The rotor of our servo motor has two rows of eight magnets, and the second row must sit 7.5° round from the first to cancel cogging. Design the core under one row. Both rows must use the same part: 60,000 a year.

Interfaces, from the shaft axis:
- Shaft seat: Ø19.03, smooth and without a key. The two cores fill 60 mm of it.
- Magnets: 29.7 mm long, each spanning 42°, with inner faces curved to a radius of 17.05 mm. They are bonded on and need a sideways stop while the adhesive cures.

The pair passes 5.7 N·m at the peak, so 2.85 N·m each, at up to 4,500 rpm. The core also carries the magnets' flux.

The core carries flux and the number is high, so it is a 30 mm stack of stamped 0.35 mm M270-35A sheets, interlocked in the die. Its bore is then ground to Ø19.

On the Ø19.03 seat that is 0.03 mm of interference. The pressure is 210,000 × 0.03 / 38 × (1 − (19/34)²) = 114 MPa. At a friction of 0.12 one core could pass over 200 N·m, so 2.85 N·m needs no key.

The outside is Ø34, which leaves 0.05 mm for adhesive. Magnets spanning 42° leave gaps of 0.89 mm, and a rib 0.8 mm wide and high stands in each as the sideways stop.

Two Ø2.5 holes at radius 13.5 take a jig. They lie 3.75° off a magnet's centre line. With the second core turned over and the holes lined up, the rows are 2 × 3.75 = 7.5° apart.

The part in build123d (millimetres):

```python
"""Rotor core. One of two packs, with ribs between the magnets; turned over, with the jig holes in line, the second gives the skew"""

from build123d import *

CORE_SEAT_D = 19
STACK_L = 60
POLES = 8
ROTOR_D = 34
SKEW = 7.5
RIB_W = 0.8
RIB_H = 0.8
JIG_HOLE = 2.5
JIG_R = 13.5

with BuildPart() as core:
    with BuildSketch():
        Circle(ROTOR_D / 2)
        with PolarLocations(ROTOR_D / 2, POLES, 180 / POLES):
            Rectangle(2 * RIB_H, RIB_W)
        Circle(CORE_SEAT_D / 2, mode=Mode.SUBTRACT)
        with PolarLocations(JIG_R, 2, SKEW / 2):
            Circle(JIG_HOLE / 2, mode=Mode.SUBTRACT)
    extrude(amount=STACK_L / 2)

result = core.part
```
